- The inner half of an extending arm that ties a tripod's foot to a hub on the floor.
- Datum: the tripod's centre and the floor.
- Hub: a 5 mm pin 28 mm out and 13 mm up, in a slot 42.6 mm wide with its roof at 21.5 mm. The arm must stop flat against that roof and fold only downward.
- Sliding arm: 35.4 mm wide, from 6 to 18 mm above the floor. Pushed in, it reaches from 58 mm out to a shoulder at 309 mm. It pulls out by 120 mm and mustn't drop out of this arm.
- Lock: an M6 stud 190 mm out squeezes the two arms together. Its 18 mm washer and 48 mm knob lie on top; the knob needs protection from knocks.
- Load: 400 N of pull.
- Wet and muddy; 6,000 a year.

An upside-down channel holds the sliding arm, sheds mud and comes straight off a mould core, so it is injection moulded in PA6-GF30.

It is 42 mm wide and 17 mm high, with 3 mm sides and a 3.5 mm roof. The stud squeezes the sliding arm up against that roof. At the hub the top lies at 21.5 mm, so it meets the slot's roof when flat, and the rounded end lets it fold down. The pin bears on two 3 mm walls: 400 N gives 13 MPa.

A bridge 20 mm long crosses under the outer end and keeps the sliding arm in. The roof is left open above it, so the mould can form its upper face. Its underside stays 3 mm off the floor.

Curved guards 7 mm high, with ramps, stand before and behind the knob. The sides stay open, where fingers reach the knob's rim.

The model, in CadQuery:

```python
"""Inner arm."""

import cadquery as cq

DRAFT = 0.5
WALL = 3
PLAY = 0.3
M6_HOLE = 6.6
PIN_Z = 13
PIN_D = 5
SOLE_T = 3
HUB_R = 45
HUB_PIN = 28
ARM_W, ARM_LOW, ARM_TOP, ARM_END, BRIDGE_L, SLIDE_LOW, SLIDE_TOP = 42, 4.5, 21.5, 309, 20, 6, 18
KNOB_X = 190
KNOB_D = 48
GUARD_H = 7
GUARD_L = 46
PIVOT_HOLE = PIN_D + PLAY


def span(x0, x1, width, start, end, angle=DRAFT):
    """A block from x0 to x1 and from start to end, with draft: it narrows on the way."""
    return (
        cq.Workplane("XY", origin=((x0 + x1) / 2, 0, start))
        .rect(x1 - x0, width)
        .extrude(end - start, taper=angle)
    )


def arm_window():
    """The opening over the bridge that keeps the sliding arm in."""
    return span(
        ARM_END - BRIDGE_L - 1, ARM_END + 5, ARM_W - 2 * WALL + 0.3, ARM_TOP, SLIDE_LOW - PLAY
    )


knuckle = ARM_TOP - PIN_Z
arm = (
    span(HUB_PIN - knuckle, ARM_END, ARM_W, ARM_LOW, ARM_TOP)
    .edges(">Z").edges("<X").fillet(knuckle)
)
channel = (
    span(HUB_PIN - knuckle + WALL, ARM_END - BRIDGE_L, ARM_W - 2 * WALL, ARM_LOW, SLIDE_TOP)
    .edges(">Z").edges("<X").fillet(knuckle - WALL)
)
arm = arm.cut(channel)

# the bridge under the sliding arm
arm = arm.union(span(ARM_END - BRIDGE_L, ARM_END, ARM_W, ARM_LOW, SOLE_T, angle=5))
arm = arm.cut(arm_window())

# sunk panel
panel_x0, panel_x1 = HUB_R + 2, KNOB_X - GUARD_L
panel = (
    cq.Workplane("XY", origin=((panel_x0 + panel_x1) / 2, 0, ARM_TOP))
    .placeSketch(cq.Sketch().rect(panel_x1 - panel_x0, ARM_W - 7).vertices().fillet(1))
    .extrude(-0.8, taper=5)
)
arm = arm.cut(panel)

# guards before and behind the knob: a curved wall and four ramps each
knob_plane = cq.Plane(origin=(KNOB_X, 0, ARM_TOP))
ramps = (
    cq.Workplane(knob_plane)
    .rarray(1, 11, 1, 4)
    .rect(2 * GUARD_L, 2)
    .extrude(GUARD_H, taper=DRAFT)
)
inside = cq.Workplane(knob_plane).circle(KNOB_D / 2 + 1.5).extrude(GUARD_H, taper=-DRAFT)
profile = (
    cq.Workplane("XZ", origin=(KNOB_X, 0, ARM_TOP))
    .polyline([(-GUARD_L, 0), (GUARD_L, 0), (KNOB_D / 2, GUARD_H), (-KNOB_D / 2, GUARD_H)])
    .close()
    .extrude(ARM_W, both=True)
)
guards = (
    cq.Workplane(knob_plane)
    .circle(KNOB_D / 2 + 3.5)
    .extrude(GUARD_H, taper=DRAFT)
    .intersect(span(KNOB_X - GUARD_L, KNOB_X + GUARD_L, 35, ARM_TOP, ARM_TOP + GUARD_H))
    .union(ramps)
    .cut(inside)
    .intersect(profile)
)
arm = arm.union(guards)

arm = arm.cut(cq.Workplane(knob_plane).circle(M6_HOLE / 2).extrude(-5))
arm = arm.cut(
    cq.Workplane("XZ", origin=(HUB_PIN, 0, PIN_Z))
    .circle(PIVOT_HOLE / 2)
    .extrude((ARM_W + 1) / 2, both=True)
)

result = arm
```
